Each finger of a robot hand turns on a fixed bracket at the end of its drive housing. The same bracket anchors two coupling rods and stops the drive's lead screw endways. 4,000 a year.

Datum: knuckle axis along x; z toward the fingertip, −y toward the palm.
- Finger: turns 78° on a bearing bush of 4 mm nominal outside diameter. Its root leaves just over 8 mm between the cheeks.
- Rods: 3.4 mm apart, pivoting at y = 3.3, z = 6 on a rivet of 1.98 mm.
- Lead screw: axis y = −4, running in a thrust cup 5 mm across and 2.8 mm long, whose mouth is at z = −13.4.
- Housing: flat face at y = −0.7, an 8 mm slot between two walls, and one M2.5 screw from behind at z = −8.
- The drive's links pass in front of y = −8.4.
- Loads: 228 N from the screw into the cup, about the same at the knuckle, and 105 N from the rods. The hook load is 98 N, square to the finger and 24 mm from the knuckle. On the open finger it acts toward +y at z = 24 and puts 205 N on the screw; at 78° it makes the 228 N.

The screw pushes up into the cup while the finger bears down on the knuckle. With both seats in one piece, most of that 228 N closes inside the bracket. The 4 mm between the two lines of force leaves a tilt, which with the hook load pulls the M2.5 screw with roughly 0.35 kN. I mill it in stainless 303, which cuts cleanly and stands bare in the open knuckle.

The foot is 7.95 mm wide, so the housing's 8 mm slot keys it against side loads and the single screw only clamps. Round the bush a boss of 5.7 mm diameter leaves 0.85 mm of wall.

Above it the bracket narrows to a 3.2 mm lug, which leaves 0.1 mm beside each rod. Its hole is 2.01 mm, a running fit on the rivet.

The cup's seat is bored from below with a smaller pilot at its end, where the reamer runs out. Between that pilot and the screw hole 1.35 mm of steel remains.

The model, in build123d:

```python
"""Knuckle bracket."""

import math
from build123d import *

ROD_ANCHOR = (3.3, 6)
PIN = 2
RUN = 0.03
REAMER_ROOM = 0.6
RIVET_PLAY = 0.02
RIVET_RUN = RUN - RIVET_PLAY  # a bore that runs on a rivet, over its nominal size
LEAD_IN = 0.3
FAR = 150
LUG_WIDTH = 3.2
LUG_R = 2.1
BRACKET_WIDTH, BRACKET_FOOT, BRACKET_FRONT, BUSH_D = 7.95, -13.4, -7.3, 4
SCREW_Y = -4
CUP_D = 5
CUP_LENGTH = 2.8
CUP_PILOT = 4.8
HOUSING_FLOOR = -0.7
BRACKET_SCREW = -8


def outline(points):
    """A closed sketch through (u, v) or (u, v, corner radius)."""
    with BuildSketch() as sketch:
        with BuildLine():
            Polyline(*[p[:2] for p in points], close=True)
        make_face()
        for u, v, *radius in points:
            if radius:
                fillet(sketch.vertices().sort_by_distance((u, v, 0))[0], radius[0])
    return sketch.sketch


def band(*eyes):
    """What a belt round these circles (u, v, radius) encloses, anticlockwise; a negative radius is a hollow corner, 0 a sharp one."""
    runs = []
    for (u0, v0, r0), (u1, v1, r1) in zip(eyes, eyes[1:] + eyes[:1]):
        way = math.atan2(v1 - v0, u1 - u0) + math.asin((r0 - r1) / math.hypot(u1 - u0, v1 - v0))
        side = Vector(math.sin(way), -math.cos(way))
        runs.append((Vector(u0, v0) + side * r0, Vector(u1, v1) + side * r1))
    with BuildSketch() as sketch:
        with BuildLine():
            for (start, end), (following, _) in zip(runs, runs[1:] + runs[:1]):
                Line(start, end)
                if (following - end).length > 1e-6:
                    TangentArc(end, following, tangent=end - start)
        make_face()
    return sketch.sketch


def prism(axis, low, high, sketch, mode=Mode.ADD):
    """Extrudes a sketch drawn in (y, z), (x, z) or (x, y) along the third axis."""
    plane = {"x": Plane.YZ.offset(low), "y": Plane.XZ.offset(-high), "z": Plane.XY.offset(low)}[axis]
    return extrude(plane * sketch, high - low, dir=plane.z_dir, mode=mode, clean=False)


def turned(points, at=(0, 0, 0), way=(0, 0, 1), mode=Mode.ADD):
    """Revolves (radius, length) about a line."""
    return revolve(Plane(at, z_dir=way).location * (Plane.XZ * outline(points)), Axis(at, way), mode=mode)


def bore(at, way, *steps):
    """A stepped hole from its mouth: (diameter, depth), widest first."""
    points, start = [(0, 0)], 0
    for d, depth in steps:
        points, start = points + [(d / 2, start), (d / 2, depth)], depth
    turned(points + [(0, start)], at, way, Mode.SUBTRACT)


def countersunk(at, way, d, head, depth):
    turned([(0, 0), (head / 2, 0), (d / 2, (head - d) / 2), (d / 2, depth), (0, depth)], at, way, Mode.SUBTRACT)


def lead_in(at, way, d):
    countersunk(at, way, d - 0.2, d + 2 * LEAD_IN, 2 * LEAD_IN)


def pin_hole(axis, at, d):
    bore(*(((-FAR / 2, *at), (1, 0, 0)) if axis == "x" else ((at[0], -FAR / 2, at[1]), (0, 1, 0))), (d, FAR))


half, boss = BRACKET_WIDTH / 2, BUSH_D / 2 + 0.85
foot = [(BRACKET_FRONT + 2, -6.5, 2), (BRACKET_FRONT, BRACKET_FOOT, 0), (HOUSING_FLOOR, BRACKET_FOOT, 0), (HOUSING_FLOOR + 1.3, -4.4, -1.3), (0, 0, boss)]
with BuildPart() as bracket:
    prism("x", -half, half, band(*foot))
    prism("x", -LUG_WIDTH / 2, LUG_WIDTH / 2, band((0, 0, boss), (*ROD_ANCHOR, LUG_R)))
    pin_hole("x", (0, 0), BUSH_D)
    lead_in((half, 0, 0), (-1, 0, 0), BUSH_D)
    pin_hole("x", ROD_ANCHOR, PIN + RIVET_RUN)
    lead_in((LUG_WIDTH / 2, *ROD_ANCHOR), (-1, 0, 0), PIN)
    bore((0, SCREW_Y, BRACKET_FOOT), (0, 0, 1), (CUP_D, CUP_LENGTH - REAMER_ROOM), (CUP_PILOT, CUP_LENGTH))
    lead_in((0, SCREW_Y, BRACKET_FOOT), (0, 0, 1), CUP_D)
    pin_hole("y", (0, BRACKET_SCREW), 2.5)

result = bracket.part
```
